The front of a charging dock shows its state through a narrow upright slot. Bring the light of a standard 3 mm LED to it.

The slot is 2.2 mm wide and 8.5 mm high, with round ends, in a 2 mm ABS wall. Taking the slot's centre on the outer skin as datum, there is free room from 8 mm below to 7 mm above, 10 mm to each side and 30 mm behind. The LED is 5.2 mm long, with a 3.8 mm rim at its foot, and comes in from behind. Its leads carry no load.

From outside, the slot should look filled and flush, and a fingertip must not push the piece in. It is glued from inside. Quantity: 200,000 a year.

A round lamp has to fill a tall slot, and the same piece can hold the lamp. Injection-moulded PC passes the light and is tough enough to be touched. It must be a milky grade, which spreads the light; clear PC would show the lamp as a dot. The slot's ends lie 4.25 mm from the lamp's axis, with only 3.2 mm of PC in front of the lamp, so they stay dimmer than the middle.

The nose follows the slot with 0.03 mm of clearance all round and ends flush with the skin. Behind the wall it widens by 1.8 mm all round into a flange 1.55 mm thick. The flange sets the depth, gives the glue its area and hides the gate.

A barrel 5.4 mm across stands 4 mm behind the flange. Its 3.1 mm bore takes the LED until the lamp's rim meets the barrel's end. The lamp is loose in the bore, so a drop of glue at the rim holds it. The bore goes 0.4 mm into the flange, so the dome stops about 0.2 mm short of the bottom and 3.2 mm of PC remains between lamp and skin.

The whole piece is 7.6 mm deep and draws from a two-part mould without slides.

CAD program (build123d, mm):

```python
"""Light pipe. The slot's centre on the outer skin lies at (0, 159.56, 162); x runs across, y into the dock and z up."""

import math
from build123d import *

SIDES = (1, -1)  # upper and lower end of the slot
DRAFT = 0.55
LEAN = math.tan(math.radians(DRAFT))
DOCK_Y = 240
DOCK_HALF = (114, 82)
DOCK_CENTRE = (54, 21.5)
DOCK_CORNER = 58
RIM_Z = 324
LAMP = (2.2, 8.5)
LAMP_Z = 162


def disc(d, x=0, y=0):
    return Face(Wire.make_circle(d / 2, Plane((x, y, 0))))


def polar(r, angle, centre=(0, 0)):
    return centre[0] + r * math.cos(math.radians(angle)), centre[1] + r * math.sin(math.radians(angle))


def hull(circles, grow=0):
    """A belt round circles (x, y, r), listed anticlockwise."""
    edges, ways = [], []
    for (x, y, r), (u, v, s) in zip(circles, circles[1:] + circles[:1]):
        ways.append(math.degrees(math.atan2(v - y, u - x) - math.acos((r - s) / math.hypot(u - x, v - y))))
    for k, (x, y, r) in enumerate(circles):
        u, v, s = circles[(k + 1) % len(circles)]
        turn = (ways[k] - ways[k - 1]) % 360
        edges.append(Edge.make_three_point_arc(*(polar(r + grow, ways[k - 1] + turn * f, (x, y)) for f in (0, 0.5, 1))))
        edges.append(Edge.make_line(polar(r + grow, ways[k], (x, y)), polar(s + grow, ways[k], (u, v))))
    return Face(Wire(edges))


def prism(sketch, start, end, draft=DRAFT, along="z", on=Location()):
    """The sketch drawn out from start to end, narrowing by the draft. Along x it is drawn in (y, z), along y in (x, z)."""
    if along == "y":
        start, end = -start, -end
    solid = Solid.extrude(Pos(0, 0, start) * sketch, (0, 0, end - start))
    if draft:
        sides = [f for f in solid.faces() if abs(f.normal_at().Z) < 0.01]
        solid = solid.draft(sides, Plane((0, 0, start), z_dir=(0, 0, end - start)), draft)
    return on * {"x": Plane.YZ, "y": Plane.XZ, "z": Plane.XY}[along].location * solid


def cut(*tools):
    add(list(tools), mode=Mode.SUBTRACT)


def pad(*feature, **words):
    add(prism(*feature, **words))


def posts(places, d, start, end, draft=DRAFT, **words):
    add([prism(disc(d, *p), start, end, draft, **words) for p in places])


def holes(places, d, start, end, draft=0, **words):
    cut(*[prism(disc(d, *p), start, end, draft, **words) for p in places])


def dock_front(x, z):
    """The y of the tower's front skin."""
    (cx, cy), inset = DOCK_CENTRE, (RIM_Z - z) * LEAN
    sag = DOCK_HALF[1] - cy - DOCK_CORNER
    reach = (cx**2 + sag**2) / (2 * sag)
    if abs(x) < cx * (reach + DOCK_CORNER - inset) / reach:
        return DOCK_Y - (cy + sag - reach) - math.sqrt((reach + DOCK_CORNER - inset) ** 2 - x**2)
    return DOCK_Y - cy - math.sqrt((DOCK_CORNER - inset) ** 2 - (abs(x) - cx) ** 2)


def lamp_outline(grow=0):
    return hull([(0, LAMP_Z + s * (LAMP[1] - LAMP[0]) / 2, LAMP[0] / 2) for s in SIDES], grow)


LAMP_Y = dock_front(0, LAMP_Z)

with BuildPart() as pipe:
    pad(lamp_outline(-0.03), LAMP_Y + 2.2, LAMP_Y, 0, "y")
    pad(lamp_outline(1.8), LAMP_Y + 2.05, LAMP_Y + 3.6, 0, "y")
    posts([(0, LAMP_Z)], 5.4, LAMP_Y + 3.6, LAMP_Y + 7.6, along="y")
    holes([(0, LAMP_Z)], 3.1, LAMP_Y + 7.6, LAMP_Y + 3.2, along="y")

result = pipe.part
```
